This plate holds a small air cylinder to its machine by the rear end. Positions count from the cylinder's axis.

- Machine side: flat face without pockets; four No. 10 screws at ±11.9 mm across and ±24.6 mm up. Nothing may stand out of this face.
- Cylinder side: a cap 34.9 mm square.
- Four nuts at ±12.7 by ±12.7 mm clamp plate and cap together with 1.6 kN each. A nut's head is 7.7 mm across and 4.4 mm high. Its sleeve, 6.5 mm across and 9.6 mm long, passes into 6.7 mm holes in the cap, 7.5 mm deep, and must locate the plate.
- The hardest stop pulls the cylinder off the machine with 2.3 kN.
- Room: 40 mm wide, 70 mm high.
- Oily workshop air; 1,000 a year.

The plate has to hide four nut heads and still carry the stop in bending. I mill it from mild steel flat bar in two set-ups and zinc plate it.

The nut seats are 7.9 mm across and 4.7 mm deep, which leaves each head 0.3 mm below the face. Under them stay 3.2 mm of steel, so thickness is 7.9 mm and the sleeves reach 6.4 mm into the cap, short of its 7.5 mm floor. The 6.7 mm holes give the sleeves 0.2 mm of play.

In the hardest stop each end carries 1.15 kN at 11.9 mm from screws to nuts, 13.7 N m. Counting only the 19.1 mm of width beside the seats, that is 69 MPa.

The width matches the cap at 34.9 mm, which leaves a thin 0.8 mm wall outside each nut seat, and 0.5 mm at the chamfered rear edge. Height is 60.3 mm, with 2.9 mm of metal beyond the 5.2 mm screw holes.

CAD program (CadQuery, mm):

```python
"""Flange."""

import cadquery as cq

INCH = 25.4
EDGE = 0.3  # broken edges and the mouths of holes
FLANGE_T, FLANGE_H = 7.9, 60.3
MOUNT_HOLE, MOUNT_ACROSS, MOUNT_UP = 5.2, 23.8, 49.2  # for No. 10 screws
BLOCK, BLOCK_R = 1.375 * INCH, 0.4  # width, the same as the cap's, and corner radius
TIE_SQUARE = INCH
NUT_SEAT_D, NUT_SEAT_DEPTH = 7.9, 4.7  # in the flange
SLEEVE_HOLE = 6.7

flange = (
    cq.Workplane("YZ")
    .rect(BLOCK, FLANGE_H)
    .extrude(FLANGE_T)
    .edges("|X")
    .fillet(BLOCK_R)
    .faces(">X")
    .workplane(origin=(0, 0, 0))
    .rarray(MOUNT_ACROSS, MOUNT_UP, 2, 2)
    .hole(MOUNT_HOLE)
    .faces("<X or >X")
    .edges()
    .chamfer(EDGE)
)

# The sleeve nuts sink below the mounting face
flange = (
    flange.faces("<X")
    .workplane(origin=(0, 0, 0))
    .rarray(TIE_SQUARE, TIE_SQUARE, 2, 2)
    .cboreHole(SLEEVE_HOLE, NUT_SEAT_D, NUT_SEAT_DEPTH)
)

result = flange
```
